Design the top cover of a small racing quadcopter. It ties the frame together and carries what the pilot straps on. Measure from the craft's centre, x to the side and y to the rear.

It lies flat on nine frame pieces with M2.5 threads in their tops. Eight threads are at (±27.1, ±39.0) and (±20.1, ±52.3), one in each of eight pieces. Two are at (±13.2, -80.2) in the ninth.

On top go a 100 g camera centred near y = -20 and, at times, a battery of up to 180 g near y = 22. Each is held by a 14 mm wide, 1.2 mm thick strap that must pass under the cover. Landings reach 10 g, so count on 10 N and 18 N.

Propeller tips sweep circles of 62 mm radius about (±93.6, ±82.9); stay well outside them. Weight matters, and so does price: 1,000 a year, with no tooling money.

Between the screws at y = -39 and y = 39 the cover is a 78 mm beam carrying 10 N and 18 N. I choose woven glass epoxy, drilled and routed from sheet: no tool, and cheaper than carbon.

The waist is 50 mm wide. Two pairs of slots, 28 x 4.6 mm at x = ±16, pass the straps with room to shift camera or battery, and leave 40.8 mm of material. The moment under the battery is about 280 N mm. At 1.2 mm thick that gives 280 / (40.8 × 1.2²/6) = 29 MPa, which the laminate bears easily.

The outline widens to about 63 mm at the screw groups, so each hole keeps at least 1.4 mm of edge, and narrows toward the nose. All ten screw holes are 2.9 mm, not a close 2.7, because they must meet threads in nine separate pieces. Smaller slots and round holes take up the rest of the sheet.

The model, in build123d:

```python
"""Roof."""

from math import atan2, cos, degrees, radians, sin, tan
from build123d import *

LEG_H = 37  # height of the arms' origins; only their x and y count here
ROOF_T = 1.2
ARM_ROOT = (23, 45.3)
ARM_SWEEP = 28
RIB_Y = 7.5
ROOF_SCREW = 0.7
NOSE_TOP_SCREW = (13.2, -80.2)  # x, y in the product
ROOF_HALF = [(0, -81.6, 0), (9, -81.6, 10), (16.4, -84.6, 3), (19.4, -73, 10), (20.4, -57.4, 4), (32.2, -37.4, 3), (25, -30.5, 3), (25, 30.5, 3),
             (32.2, 37.4, 3), (21.3, 57, 3), (0, 57, 0)]
ROOF_HOLES = [(0, -76, 4), (15.6, -72, 3.4), (16, -34.2, 3.4), (ARM_ROOT[0], -ARM_ROOT[1], 3.2), (*ARM_ROOT, 3.2), (8.7, 5.3, 2.2)]  # x, y, diameter
ROOF_CLEAR = 2.9  # medium clearance for M2.5: its ten screws go into nine pieces
ROOF_SLOTS = [(11, -65.5, 6, 2.6, 90), (10.5, -45.5, 6.5, 2.6, 90), (16, -13, 28, 4.6, 90), (16, 22, 28, 4.6, 90), (11.5, 44, 9, 4, 0)]  # x, y, length, width, turn
ROTORS = [("front left", 1, -1, 26), ("front right", -1, -1, -43), ("rear right", -1, 1, 50), ("rear left", 1, 1, -60)]


def rounded(corners, radius=0):
    """A face through corners (x, y) or (x, y, radius)."""
    points = [Vector(c[0], c[1]) for c in corners]
    runs = []
    for k, corner in enumerate(corners):
        here, r = points[k], corner[2] if len(corner) > 2 else radius
        back, on = (points[k - 1] - here).normalized(), (points[(k + 1) % len(points)] - here).normalized()
        half = radians(back.get_angle(on)) / 2
        runs.append((here + back * (r / tan(half)), here + (back + on).normalized() * (r / sin(half) - r), here + on * (r / tan(half))) if r else (here, None, here))
    edges = []
    for (start, middle, end), following in zip(runs, runs[1:] + runs[:1]):
        if middle is not None:
            edges.append(Edge.make_three_point_arc(start, middle, end))
        if (following[0] - end).length > 1e-6:
            edges.append(Edge.make_line(end, following[0]))
    face = Face(Wire(edges))
    return face if face.normal_at().Z > 0 else -face


def whole(half):
    """Both sides of an outline whose half begins and ends on the centre line."""
    return half[1:-1] + [(-x, y, r) for x, y, r in half[-2:0:-1]]


def both(x, *rest):
    return [(x, *rest), (-x, *rest)] if x else [(x, *rest)]


def arm_place(side, end):
    heading = degrees(atan2(end * sin(radians(ARM_SWEEP)), side * cos(radians(ARM_SWEEP))))
    return Location((side * ARM_ROOT[0], end * ARM_ROOT[1], LEG_H), (0, 0, heading))


def at(place, x, y, z=0):
    return tuple(round(v, 3) for v in (place * Pos(x, y, z)).position)


ARMS = [arm_place(side, end) for _, side, end, _ in ROTORS]
ROOF_SCREWS = [at(arm, ROOF_SCREW, y)[:2] for arm in ARMS for y in (RIB_Y, -RIB_Y)]


def roof_outline():
    with BuildSketch() as outline:
        add(rounded(whole(ROOF_HALF)))
        for x, y, length, width, turn in ROOF_SLOTS:
            with Locations(*both(x, y)):
                SlotOverall(length, width, rotation=turn, mode=Mode.SUBTRACT)
    return outline.sketch


def roof_holes():
    """x, y, diameter"""
    return [(*p, d) for x, y, d in ROOF_HOLES for p in both(x, y)] + [(*p, ROOF_CLEAR) for p in ROOF_SCREWS + both(*NOSE_TOP_SCREW)]


with BuildPart() as roof:
    extrude(roof_outline(), ROOF_T)
    for x, y, d in roof_holes():
        with Locations((x, y, ROOF_T)):
            Hole(d / 2)

result = roof.part
```
